This is the front shell of a toy robot's right forearm, 20,000 a year, used indoors. From the elbow axis: x outward, y up the arm, z rearward; the shells meet at z = 0.

- Elbow unit inside: a lid 23 wide, 23.4 deep, its corners rounded to a 6 mm radius, y = −10.4 to −9. Below it the unit fills x = −10.6 to 0, ±10.2 in z, to y = −25.4; from x = 0 to 15.1 it is only a servo case, ±5.5 in z, that runs down to the pod. This round pod at y = −31.4 runs from x = 0 to 24.2, tapers from 19 to 18.4 across and shows through the flank. On the elbow axis the unit's outer disc, 20.4 across, stands from x = 3.95 to 10.6.
- Hand: a 6.4 mm neck at x = 4.5 passes the lower end, from y = −50 to −48.47, with a 9 mm head above it.
- Cuff: its top lies at y = −50, with 2.4 mm pegs at x = −11 and 14.
- Rear shell: a 3 mm post, bored 1.1, reaches z = −8 at (−10.5, −32). A 1.7 mm hole waits at (2.5, −44.4), z = 8.

A blocked hand puts 0.18 N m on the elbow.

The shell hangs on the elbow unit, so the first question is how the 0.18 N m gets across. The lid sits in the shell's mouth and the pod 21.7 mm lower, so neither takes more than 180 ÷ 21.7 = 8.3 N.

The pod is held twice: in an 18.8 mm hole in the flank, and near its inner end by a rib at x = 4. One hole alone would let the unit rock.

I mould the shell in ABS with 1.5 mm walls, bulging to 40 mm wide and 19 mm deep to clear the unit. At its top edge the shell is still 32 mm wide, from x = −14.4 to 17.6, and 14.8 mm deep. That leaves 0.8 mm of rim at the mouth's inner corner, near x = −9, z = −10; narrowed to 29.1 mm and 13.2 mm, the rim would run out to nothing there over about the top 0.6 mm. I ask the rear shell's designer for the same even taper, from 35 mm by 16.6 mm at y = −13 to 32 mm by 14.8 mm at the top edge, so that the two meet flush. Half-round notches in the lower end close round the hand's neck and the cuff's pegs, so neither needs a screw.

Two 1.4 mm screws join the shells, one from each side. This half has a well for one and a post for the other, which reaches 8 mm past the seam. Half of a round ear stands beside the elbow's outer disc.

CAD program (CadQuery, mm):

```python
"""Right forearm front."""

import math
import cadquery as cq

LIMB_WALL = 1.5
SKIN_DRAFT, WELL_DRAFT, DRAFT = 1.5, 0.8, 0.6  # outer faces; screw wells; ribs, posts and cores
SMALL_SCREW = 1.4
PILOT = 0.79
FLOOR = 1.4  # under a screw's head
RUN = 0.2
DECK = (23.4, 23)
POD_Y, POD_D = -31.4, 18.6
FOREARM_X, FOREARM_END = 2.5, -50
FOREARM_ROWS = [(FOREARM_END, -15, 20, 16.6, 16.6), (-48, -16.2, 21.2, 17.7, 17.7), (-42, -17.2, 22.2, 18.6, 18.6), (-31, -17.8, 22.6, 19, 19),
                (-20, -17.2, 21.2, 18.2, 18.2), (-13, -15.8, 19.2, 16.6, 16.6), (-8.6, -14.4, 17.6, 14.8, 14.8)]  # the last leaves a rim round the lid's corners
GUARD, GUARD_R = (11.4, 15.8), 10
FOREARM_SCREWS = {1: (FOREARM_X, -44.4), -1: (-10.5, -32)}  # by the half that holds the head
CRADLE, CRADLE_X, CRADLE_D, CRADLE_TIP = (0.8, 18), 4, POD_D + 0.4, 5.8  # a rib of each forearm half round the pod's inner end
WRIST_X = 4.5
WRIST_NECK_D = 6.4
CUFF_PEGS = (-11, 14)
BOTH = (1, -1)
FOREARM_MEET = {1: 8, -1: -8}
ROOT = -22  # beyond the skin


def sin(a):
    return math.sin(math.radians(a))


def cos(a):
    return math.cos(math.radians(a))


def tan(a):
    return math.tan(math.radians(a))


def peg(d, z0, z1, at=(0, 0), draft=DRAFT):
    """A round of diameter d at z0, slimmer at z1 by the draft, or wider if that is negative."""
    h = abs(z1 - z0)
    cone = cq.Solid.makeCone(d / 2, d / 2 - h * tan(draft), h, cq.Vector(*at, z0), cq.Vector(0, 0, z1 - z0))
    return cq.Workplane(obj=cone)


def post(at, tip, root, d):
    """The boss that a screw cuts its thread in."""
    return peg(2.1 * d + 0.1, tip, root, at, -DRAFT)


def even(rows, count):
    """Rows at even steps on curves that pass through the given ones without overshooting."""
    steps = [math.hypot(b[0] - a[0], max(abs(v - u) for u, v in zip(a[1:], b[1:]))) for a, b in zip(rows, rows[1:])]
    rates = [[(v - u) / h for u, v in zip(a, b)] for a, b, h in zip(rows, rows[1:], steps)]
    slopes = [rates[0], *([2 * p * q / (p + q) if p * q > 0 else 0 for p, q in zip(a, b)] for a, b in zip(rates, rates[1:])), rates[-1]]
    for i in range(count):
        s, k = i * sum(steps) / (count - 1), 0
        while k < len(steps) - 1 and s > steps[k]:
            s, k = s - steps[k], k + 1
        t, h = s / steps[k], steps[k]
        yield [(1 + 2 * t) * (1 - t) ** 2 * a + t * (1 - t) ** 2 * h * p + t * t * (3 - 2 * t) * b + t * t * (t - 1) * h * q
               for a, b, p, q in zip(rows[k], rows[k + 1], slopes[k], slopes[k + 1])]


def limb(rows, n, inset):
    """The front half of a sculpted limb along Y, below z = 0; n is how full its section is.
    With an inset it is the room inside. Both ends lean for draft."""
    y0, y1, base, wires = rows[0][0], rows[-1][0], -0.3 * bool(inset), []
    new0, new1 = y0 + inset, y1 - inset
    for y, x0, x1, _, front in even(rows, min(3 * len(rows) - 4, 18)):
        f, mid, a, b = (y - y0) / (y1 - y0), (x0 + x1) / 2, (x1 - x0) / 2 - inset, front - inset - base
        y, tip = new0 + f * (new1 - new0), (1 - 2 * f) * tan(1)
        reach = [(cos(t), sin(t), (abs(cos(t)) ** n + abs(sin(t)) ** n) ** (-1 / n)) for t in range(0, 181, 15)]
        points = [cq.Vector(mid + (a - b * s * r * tan(SKIN_DRAFT)) * c * r, y + tip * b * s * r, -(base + b * s * r)) for c, s, r in reach]
        ways = [cq.Vector(-b * tan(SKIN_DRAFT), way * tip * b, -way * b) * math.radians(15) for way in BOTH]
        curve = cq.Edge.makeSpline(points, tangents=ways, parameters=[float(i) for i in range(13)], scale=False)
        wires.append(cq.Wire.assembleEdges([curve, cq.Edge.makeLine(points[-1], points[0])]))
    return cq.Workplane(obj=cq.Solid.makeLoft(wires))


# A well for this half's screw, with a collar on its tip which centres the other shell's post
well_at, well_tip = FOREARM_SCREWS[-1], FOREARM_MEET[-1]
head_d = 1.9 * SMALL_SCREW + 0.3
register = peg(head_d + 2.1, well_tip, well_tip + 1, well_at, WELL_DRAFT).cut(
    peg(2.1 * SMALL_SCREW + 0.22, well_tip, well_tip + 1, well_at, -8)
)
well = peg(head_d + 2.1, well_tip, ROOT, well_at, -WELL_DRAFT).union(register)

# A post for the other's
post_at, post_tip = FOREARM_SCREWS[1], FOREARM_MEET[1]

# With the hole in the flank the cradle holds the elbow unit square in the forearm
cradle_h = -CRADLE_TIP - ROOT
spread = 2 * cradle_h * tan(DRAFT)
cradle = (
    cq.Workplane("XY", origin=(CRADLE_X, POD_Y, ROOT))
    .rect(CRADLE[0] + spread, CRADLE[1] + spread)
    .extrude(cradle_h, taper=DRAFT)
    .cut(cq.Workplane("YZ", origin=(0, POD_Y, 0)).circle(CRADLE_D / 2).extrude(15))
)

# A half shell: the skin less its room, with the ribs and posts that stand in that room
room = (
    limb(FOREARM_ROWS, 2.35, LIMB_WALL)
    .cut(well)
    .cut(post(post_at, post_tip, ROOT, SMALL_SCREW))
    .cut(cradle)
)
half = limb(FOREARM_ROWS, 2.35, 0).cut(room)

# The elbow guard; its end faces lean for draft, with a small flat in the middle of each
lean = GUARD_R * tan(2)
rim = cq.selectors.RadiusNthSelector(-1)
guard = (
    cq.Workplane("XY")
    .polyline([(GUARD[0], 0), (GUARD[1], 0), (GUARD[1], 0.4), (GUARD[1] - lean, GUARD_R), (GUARD[0] + lean, GUARD_R), (GUARD[0], 0.4)])
    .close()
    .revolve(360, (0, 0, 0), (1, 0, 0))
    .edges(rim).edges(">X").fillet(1.6)
    .edges(rim).edges("<X").fillet(0.6)
)
guard = guard.union(guard.translate((0.05, -3, 0))).intersect(
    cq.Workplane("XY").box(20, 21.9, 12, centered=False).translate((0, -9.9, -12))
)

# Notches for the deck, the pod, the guard's hollow, the wrist and the cuff's pegs
w, d = DECK
mouth = (
    cq.Workplane("XZ", origin=(0, -7, 0))
    .polyline([(-d / 2 - 0.25, 0), (-d / 2 - 0.1, -w / 2 - 0.15), (d / 2 + 0.1, -w / 2 - 0.15),
               (d / 2 + 0.25, 0), (d / 2 + 0.1, w / 2 + 0.15), (-d / 2 - 0.1, w / 2 + 0.15)])
    .close()
    .extrude(5.5)
    .edges("|Y").edges(">Z or <Z").fillet(6)
)
pod_hole = cq.Workplane("YZ", origin=(15, POD_Y, 0)).circle((POD_D + 0.2) / 2).extrude(13)
hollow_r, hollow_end = GUARD_R - 1.5, GUARD[1] - 1.5
hollow = (
    cq.Workplane("XY")
    .polyline([(10, 0), (hollow_end, 0), (hollow_end, 0.4), (hollow_end - hollow_r * tan(2), hollow_r), (10, hollow_r)])
    .close()
    .revolve(360, (0, 0, 0), (1, 0, 0))
)
slot = cq.Workplane("XY").box(5.3, 3.2, 11, centered=False).translate((10, -13, -5.5))
wrist = cq.Workplane("XZ", origin=(WRIST_X, FOREARM_END - 1, 0)).circle((WRIST_NECK_D + RUN) / 2).extrude(-3.5)
cuff_holes = (
    cq.Workplane("XZ", origin=(0, FOREARM_END - 1, 0))
    .pushPoints([(x, 0) for x in CUFF_PEGS])
    .circle(2.6 / 2)
    .extrude(-3.5)
)
half = half.union(guard).cut(mouth).cut(pod_hole).cut(hollow).cut(slot).cut(wrist).cut(cuff_holes)

# The post's upper part, and the screws' holes
well_bore = peg(head_d, well_tip - FLOOR, ROOT, well_at, -WELL_DRAFT).union(
    cq.Workplane("XY", origin=(*well_at, ROOT)).circle((SMALL_SCREW + 0.3) / 2).extrude(well_tip - ROOT)
)
pilot = peg(PILOT * SMALL_SCREW, post_tip, post_tip - 5.5, post_at)

result = half.union(post(post_at, post_tip, 0, SMALL_SCREW)).cut(well_bore).cut(pilot)
```
